Job: carry the rear ends of a blower wheel's 36 blades and turn them with the motor's rotor.

Datum: the rotor's axis and its brim's front face, z toward the inlet. The rotor is a painted cup of 78 mm diameter with a 102 mm brim and a 2 mm fillet at the root. The brim has six 3.2 mm holes on a 92 mm circle, the first on the x axis.

Each blade ends in two lugs, 2 mm wide and 0.6 mm thick, curved with the blade to a 7 mm inside radius, to be upset behind this part. For the first blade their centres are (77.2, -2.1), turned -47.5° from x, and (70.3, 1.1), turned -2.5°. The rest follow every 10°.

The torque is 0.56 N m and the speed up to 2,880 rpm, where each blade pulls outward with 30 N, half of it here. The finished wheel must pass through a 162 mm opening. Clean room air; 20,000 a year.

Balance decides this part: blades, outline and centre must share one axis. Middle hole, rivet holes, slots and outline are therefore blanked in one stroke, from 0.7 mm galvanised steel.

The rivets can't centre the wheel, since their holes have play. A neck drawn from the middle hole does it: 78.1 mm bore on the 78 mm cup, 6 mm high. Its 2.5 mm curl clears the fillet at the brim's root.

Six rivets share the torque at 46 mm radius, 0.56 / (6 × 0.046) = 2 N each, so 3 mm rivets are ample. The slots are 2.5 × 0.8 mm. Over its 2 mm width a lug's curve rises 0.07 mm, so it needs 0.6 + 0.07 = 0.67 mm, and the slot's round ends take a little more. A 0.7 mm slot would leave less than 0.02 mm; the sheet's thickness varies by more, so some lugs wouldn't enter. With about 0.1 mm of play, the two slots of a pair still hold the blade's angle before upsetting. The ring at the blades' front ends takes the same lugs, so its designer is asked to make its slots 0.8 mm wide too. The outside diameter of 160 mm leaves 1 mm all round in the opening.

The model, in build123d:

```python
"""Drive disc. Centred on the rotor cup by its neck, and riveted to the brim."""

from math import cos, radians, sin
from build123d import *

WHEEL_D = 160
WHEEL_T = 0.7
BLADES, BLADE_PCD, BLADE_LEAN = 36, 148, -25
BLADE_T = 0.6
BLADE_FLAT = 2
BLADE_R = 7
BLADE_BEND = 45
SLOT_L = 2.5
SLOT_W = 0.8  # a lug is 0.6 thick, but its curve needs 0.67
WHEEL_RIVETS = 6
WHEEL_RIVET_HOLE = 3.2
WHEEL_RIVET_PCD = 92
NECK_BORE, NECK_R, NECK_H = 78.1, 2.5, 6  # the drive disc's neck centres the wheel on the painted cup


def polar(r, angle, centre=(0, 0)):
    return centre[0] + r * cos(radians(angle)), centre[1] + r * sin(radians(angle))


def circle_of(pcd, count, start=0):
    return [polar(pcd / 2, start + k * 360 / count) for k in range(count)]


BRIM_HOLES = circle_of(WHEEL_RIVET_PCD, WHEEL_RIVETS)


def neck(bore, radius, deep, wall):
    """A hole's edge drawn down from the face z = 0."""
    with BuildPart() as drawn:
        with BuildSketch(Plane.XZ.shift_origin((bore / 2 + radius, 0, 0))):
            for r, mode in ((radius, Mode.ADD), (radius - wall, Mode.SUBTRACT)):
                with Locations((0, -deep)):
                    SlotCenterToCenter(2 * (deep - radius), 2 * r, rotation=90, mode=mode)
            Rectangle(deep, deep, align=Align.MAX, mode=Mode.INTERSECT)
        revolve()
    return drawn.part


BLADE_MID = BLADE_R + BLADE_T / 2
LUG_PLACES = [Pos(side * BLADE_FLAT / 2, -BLADE_MID) * Rot(Z=-side * BLADE_BEND / 2) * Pos(0, BLADE_MID) for side in (1, -1)]
BLADE_PLACES = [Rot(Z=k * 360 / BLADES) * Pos(BLADE_PCD / 2, 0) * Rot(Z=BLADE_LEAN) for k in range(BLADES)]
SLOT_PLACES = [blade * lug for blade in BLADE_PLACES for lug in LUG_PLACES]


def slotted_disc(bore):
    with BuildPart() as disc:
        with BuildSketch():
            Circle(WHEEL_D / 2)
            Circle(bore / 2, mode=Mode.SUBTRACT)
            with Locations(*SLOT_PLACES):
                SlotOverall(SLOT_L, SLOT_W, mode=Mode.SUBTRACT)
        extrude(amount=WHEEL_T)
    return disc.part


def disc_neck():
    return Rot(X=180) * neck(NECK_BORE, NECK_R, NECK_H, WHEEL_T)


slotted, drawn = slotted_disc(NECK_BORE + 2 * NECK_R), disc_neck()
with BuildPart() as disc:
    add([slotted, drawn])
    with Locations(*BRIM_HOLES):
        Hole(WHEEL_RIVET_HOLE / 2)

result = disc.part
```
